The last axis of a robot's wrist is driven by a motor at the far end of the forearm. This long shaft brings the power forward, through the middle of another rotating tube.

Zero is the end face of the motor's shaft. From 1 to 20 mm there is a coupling with a 12 mm bore and 12 round ribs (radius 1.5, 0.5 high); the shaft must plug in there unseen. Two needle bearings of 12 mm bore sit at 169–183 and 791–805, followed by a lip seal. A mitre gear lies at 834–854, with a 4 × 4 × 14 key and a 0.5 mm shim behind it; it pushes rearward. A ball bearing, 12 × 28 × 8, at 896–904 holds the shaft lengthwise. A cap closes the bore at 909.

Peak torque is 5.4 Nm and top speed 2,950 rpm. One per robot, 1,500 a year.

With 12 mm bearings, the question is whether so thin a shaft whirls. The longest span, between the needle bearings, is 622 mm. With freely hinged ends it would whirl at about 3,700 rpm, already above 2,950. The short spans on both sides partly clamp it, and I expect nearer 7,000 rpm, to be tested.

Strength is no issue: even a round bar of the 9.5 mm that the key seat leaves would see only 32 MPa from 5.4 Nm. I therefore saw it from ground, hardened shafting, 907 mm long. Needles and seal run directly on that surface.

The rear end has 12 round flutes, 0.6 mm deep and 23 mm long. They stay within the hard skin, and a cone 2.5 mm long leads them into the coupling. The key seat is milled 2.5 mm deep. Three ground grooves, 11.5 mm in diameter, take circlips: one behind the gear's shim for its thrust, and one on each side of the ball bearing. The front end stops 1 mm short of the cap.

The model, in build123d:

```python
"""A6 shaft. It lies along z, measured from the elbow's axis; the brief's zero, the end face of the motor's shaft, is at z = -182."""

import math
from typing import NamedTuple
from build123d import *

class Bolts(NamedTuple):
    """A set of screws: thread, length, clamped thickness, places on the joint face, and the wall that they are tapped through (0: blind)."""
    d: int
    length: int
    grip: float
    spots: tuple
    through: float = 0
    head: str = "ISO4762"

    @property
    def thread_depth(self):
        return self.through or self.length - self.grip + 2 * PITCH[self.d]

    @property
    def drill_depth(self):
        return self.thread_depth + 2 * PITCH[self.d]


class Motor(NamedTuple):
    """A servomotor with an IEC 60072 flange; z = 0 is the flange's face, and the shaft points to +z."""
    side: int
    length: int
    spigot: int
    shaft: int
    shaft_length: int
    key: tuple
    bolts: Bolts
    sockets: tuple  # x, z, heading and plug of the power and the resolver socket
    grams: int
    shift: float = 0  # each way along x, if its flange has slots
    core: tuple = ()  # stator and rotor across and their length, if they are larger than usual for its frame


def circle(d, count, first=0.0):
    return tuple((d / 2 * math.cos(a), d / 2 * math.sin(a)) for a in (math.radians(first + 360 * k / count) for k in range(count)))


def on_x(x, y=0, z=0, way=1):
    return Plane((x, y, z), (0, 0, 1), (way, 0, 0))


def on_z(z, x=0, y=0, way=1):
    return Plane((x, y, z), (1, 0, 0), (0, 0, way))


ARM_LENGTH = 820
LEAD_IN = 0.5
PITCH = {3: 0.5, 4: 0.7, 5: 0.8, 6: 1, 8: 1.25, 10: 1.5, 12: 1.75, 16: 2, 20: 2.5}  # ISO 261
KEY = (5, 3, 22, 1.9)  # DIN 6885-3: width, height, length, depth in the shaft
ROD_KEY = (4, 4, 14, 2.5)
ROD_CIRCLIP = (11.5, 15.1, 1, 1.1)
B6001 = (12, 28, 8)
PLUG = (28, 55, 23, 1)
SIGNAL_PLUG = (22, 45, 17, 1)
WRIST_MOTOR = Motor(110, 195, 95, 19, 50, (6, 6, 40, 3.5), Bolts(8, 22, 10, circle(115, 4, 45), 14), ((-17, -168, 90, PLUG), (17, -168, 90, SIGNAL_PLUG)), 7000, 2.5)
ARM_REAR = -232
ROD_D = 12
A6_CROSS_X = -132
FLUTE_R, FLUTE_DEPTH = 1.5, 0.6
SPLINE_LEAD = (1.5, 2.5)  # the cone at a hub's mouth
MESH_SHIM_T = 0.5
A6_HUB = (24, 36)
NOSE_X = -106
CUT = Mode.SUBTRACT


def profile(points, at=Plane.XY):
    """A half section of (radius, height) corners about the z axis of at."""
    return outline(points, Plane(at.origin, at.x_dir, -at.y_dir))


def turn(points, at=Plane.XY, mode=Mode.ADD):
    """Revolves a half section."""
    return revolve(profile(points, at), Axis(at.origin, at.z_dir), mode=mode)


def band(inner, outer, z0, z1):
    """The half section of a plain ring or disc, from its diameters."""
    return [(inner / 2, z0), (outer / 2, z0), (outer / 2, z1), (inner / 2, z1)]


def outline(points, at=Plane.XY):
    """A flat outline of (x, y) corners; a third number rounds that corner."""
    with BuildSketch() as sketch:
        Polygon(*[p[:2] for p in points], align=None)
        for x, y, radius in [p for p in points if len(p) > 2]:
            fillet(sketch.vertices().sort_by_distance((x, y, 0))[0], radius)
    face = sketch.face()
    return at * (face if face.normal_at().Z > 0 else -face)


def repeat(points, spots, at=Plane.XY, mode=CUT):
    """The same turned shape at each spot of a plane."""
    shape = Solid.revolve(profile(points), 360, Axis.Z)
    add([at.location * Pos(x, y) * shape for x, y in spots], mode=mode)


def groove(circlip, z, side):
    """Diameter, from z and to z of a circlip's groove on one side of the face at z."""
    return circlip[0], *sorted((z, z + side * circlip[3]))


def key_for(d):
    return ROD_KEY if d == ROD_D else KEY


def key_seat(key, d, z):
    """Where a key lies in a shaft along z: on the +x side."""
    return on_x(d / 2 - key[3], 0, z)


def cut_key_seat(key, d, z):
    with BuildSketch(key_seat(key, d, z)) as sketch:
        SlotOverall(key[2], key[0])
    extrude(sketch.sketch, key[1], mode=CUT)


def flute_spots(d):
    """The centres of a spline's flutes, about 3.5 mm apart."""
    return circle(d + 2 * (FLUTE_R - FLUTE_DEPTH), 4 * (d // 4))


ROD_CLIPS = [(ARM_LENGTH + A6_CROSS_X - A6_HUB[1] - MESH_SHIM_T, -1), (ARM_LENGTH + NOSE_X, -1), (ARM_LENGTH + NOSE_X + B6001[2], 1)]
A6_SHAFT = ((ROD_D, 0), (ARM_REAR + WRIST_MOTOR.shaft_length + 1, ROD_CLIPS[2][0] + 4), 23, ROD_CLIPS[0][0] + 10, [groove(ROD_CIRCLIP, *clip) for clip in ROD_CLIPS])


def long_shaft(tube, ends, spline, key, grooves):
    (r, bore), (z0, z1) = (d / 2 for d in tube), ends
    with BuildPart() as part:
        turn([(bore, z0), (r - LEAD_IN, z0), (r, z0 + SPLINE_LEAD[1]), (r, z1 - 1), (r - 0.3, z1), (bore, z1)])
        repeat([(0, 0), (FLUTE_R, 0), (FLUTE_R, spline + FLUTE_R, FLUTE_R - 0.01), (0, spline + FLUTE_R)], flute_spots(tube[0]), on_z(z0))
        cut_key_seat(key_for(tube[0]), tube[0], key)
        for d, *span in grooves:
            turn(band(d, 2 * tube[0], *span), mode=CUT)
    return part.part


result = long_shaft(*A6_SHAFT)
```
